Design the fixed support for one edge of a graphics card's free end, in a server's air shroud. The card lies flat and is pushed sideways into it.

Datum: the middle of the bay wall that carries the support, and the floor's top. The wall is 2.5 mm thick at the floor and 1.8 mm at its top, 40.5 mm up, where a cover lies. Wall and floor (2 mm thick) may be notched or slotted; nothing may hang more than 3.5 mm below the floor's top.

The board is 1.57 mm thick. Its middle may lie 16 or 4.32 mm above or below a line 20.25 mm over the floor. When seated, its edge is 3.3 mm from the wall's middle; it arrives from 8.25 mm further out, lowered from above. Shock puts 15 N downward on the edge.

No tools or screws in assembly. V-0, up to 65 °C. Three per shroud makes 150,000 a year.

Four board heights mean four grooves, so this becomes a comb, moulded in PC-ABS V0. The grooves are 2.2 mm wide for a 1.57 mm board, with 1 mm lead-ins. Their lips end 7.5 mm from the wall's middle. A card being lowered has its edge at 11.55 mm and passes them freely.

The lips are 1.2 mm thick and 9 mm long. With 15 N at the end of the flat, 3.7 mm out, the root sees 15 × 3.7 / (9 × 1.2² / 6) = 26 MPa, about half of yield.

The comb sits astride the wall. The bay-side leg stands on the floor and takes the card's weight. The outer leg goes through a slot and snaps beneath with a 0.9 mm barb; over 40 mm of leg that hardly strains it. Two small ribs back up the top lip.

The mould parts at mid-length, so grooves and barb both draw freely. The gap between the two small ribs needs a slide.

CAD program (FreeCAD, mm):

```python
"""Card guide. A comb that sits astride a bay wall; its outer leg snaps under the floor.
x runs from the wall's middle into the bay; z = 0 is the system board, 37.5 below the floor's top."""

import math

import FreeCAD as App
import Part
from FreeCAD import Vector

WALL = 2
RIB = 1.2
DRAFT = 0.5
FILM = 0.5
TOP = 80  # over the system board, on which the shroud stands
FLOOR = 37.5
ROOF, UNDERSIDE = TOP - WALL, FLOOR - WALL
MIDDLE = (FLOOR + ROOF) / 2
STOUT_WALL = 2.5
REBATE_Z = UNDERSIDE + FILM
SLOT_PITCH, GROOVE, OUTER_GROOVE, LIP_LEAD, LIP_TIP = 20.32, 2.2, 16, 1, 0.6
GROOVES = [side * z for side in (-1, 1) for z in (OUTER_GROOVE, OUTER_GROOVE - SLOT_PITCH)]
LIPS = [(z + side * GROOVE / 2, side) for z in GROOVES for side in (-1, 1)]  # the face on the card, and the side on which the lip lies
COMB = OUTER_GROOVE + GROOVE / 2 + RIB  # half the height over the outer lips
GUIDE_L, GUIDE_BACK, GUIDE_REACH, GUIDE_SEAT, GUIDE_RIB_Y = 9, 2.8, 7.5, 76, 1.5
GUIDE_BARB, GUIDE_BARB_H, GUIDE_PLAY = 0.9, 1.1, 0.15
LOCK_TOP = ROOF - 0.2


def prism(corners):
    """Half the guide's length of a convex section (x, z), narrowing toward the tip by the draft angle."""
    length = GUIDE_L / 2
    inset = length * math.tan(math.radians(DRAFT))
    base = [Vector(x, 0, z) for x, z in corners]
    count = len(base)
    tip = []
    for i, corner in enumerate(base):
        before = (corner - base[i - 1]).normalize()
        after = (base[(i + 1) % count] - corner).normalize()
        shift = (after - before) * (inset / before.cross(after).Length)
        tip.append(corner + shift + Vector(0, -length, 0))

    outlines = [base, tip]
    for i in range(count):
        j = (i + 1) % count
        outlines.append([base[i], base[j], tip[j], tip[i]])
    shell = Part.makeShell([Part.Face(Part.makePolygon(points + points[:1])) for points in outlines])
    shell.sewShape()
    return Part.makeSolid(shell)


def lip(root, tip, face, side, thick, lead=LIP_LEAD):
    """The section of a card groove's lip, with a lead-in on the card's side."""
    corners = [(root, 0), (tip - lead, 0), (tip, thick - LIP_TIP), (tip, thick), (root, thick)]
    return [(x, face + side * z) for x, z in corners][::side]


foot, neck, catch = STOUT_WALL / 2 + 0.15, STOUT_WALL / 2 - 0.15, REBATE_Z - GUIDE_PLAY
seat = GUIDE_SEAT + 0.2


def leg_face(z, low):
    """How far from the bay wall's middle a leg's sloping face is at z; it runs from foot at low to neck at the seat."""
    return foot + (neck - foot) * (z - low) / (seat - low)


# The bridge over the bay wall
guide = prism([(-GUIDE_BACK, seat), (GUIDE_BACK, seat), (GUIDE_BACK, LOCK_TOP), (-GUIDE_BACK, LOCK_TOP)])

# The inner leg, which stands on the floor
guide = guide.fuse(prism([
    (foot, FLOOR), (GUIDE_BACK, FLOOR), (GUIDE_BACK, LOCK_TOP), (leg_face(LOCK_TOP, FLOOR), LOCK_TOP),
]))

# The outer leg and its barb; the leg starts inside the barb
guide = guide.fuse(prism([
    (-GUIDE_BACK, catch - 0.6), (-leg_face(catch - 0.6, catch), catch - 0.6),
    (-leg_face(LOCK_TOP, catch), LOCK_TOP), (-GUIDE_BACK, LOCK_TOP),
]))
guide = guide.fuse(prism([
    (-GUIDE_BACK, catch - GUIDE_BARB_H), (-foot, catch - GUIDE_BARB_H), (GUIDE_BARB - foot, catch - 0.6),
    (GUIDE_BARB - foot, catch), (-GUIDE_BACK, catch),
]))

# The lips, rooted inside the inner leg
for face, side in LIPS:
    guide = guide.fuse(prism(lip(GUIDE_BACK - 1, GUIDE_REACH, MIDDLE + face, side, RIB)))

guide = guide.removeSplitter()
guide = guide.fuse(guide.mirror(Vector(0, 0, 0), Vector(0, 1, 0)))

# Ribs over the top lip
rib_root, rib_tip = GUIDE_BACK - 1, GUIDE_REACH - 1
rib_bottom, rib_top = MIDDLE + COMB - 0.5, LOCK_TOP - 0.1
for y in (-GUIDE_RIB_Y, GUIDE_RIB_Y):
    rib = Part.makeBox(rib_tip - rib_root, RIB, rib_top - rib_bottom, Vector(rib_root, y - RIB / 2, rib_bottom))
    guide = guide.fuse(rib)

result = guide.removeSplitter()
Part.show(result)
```
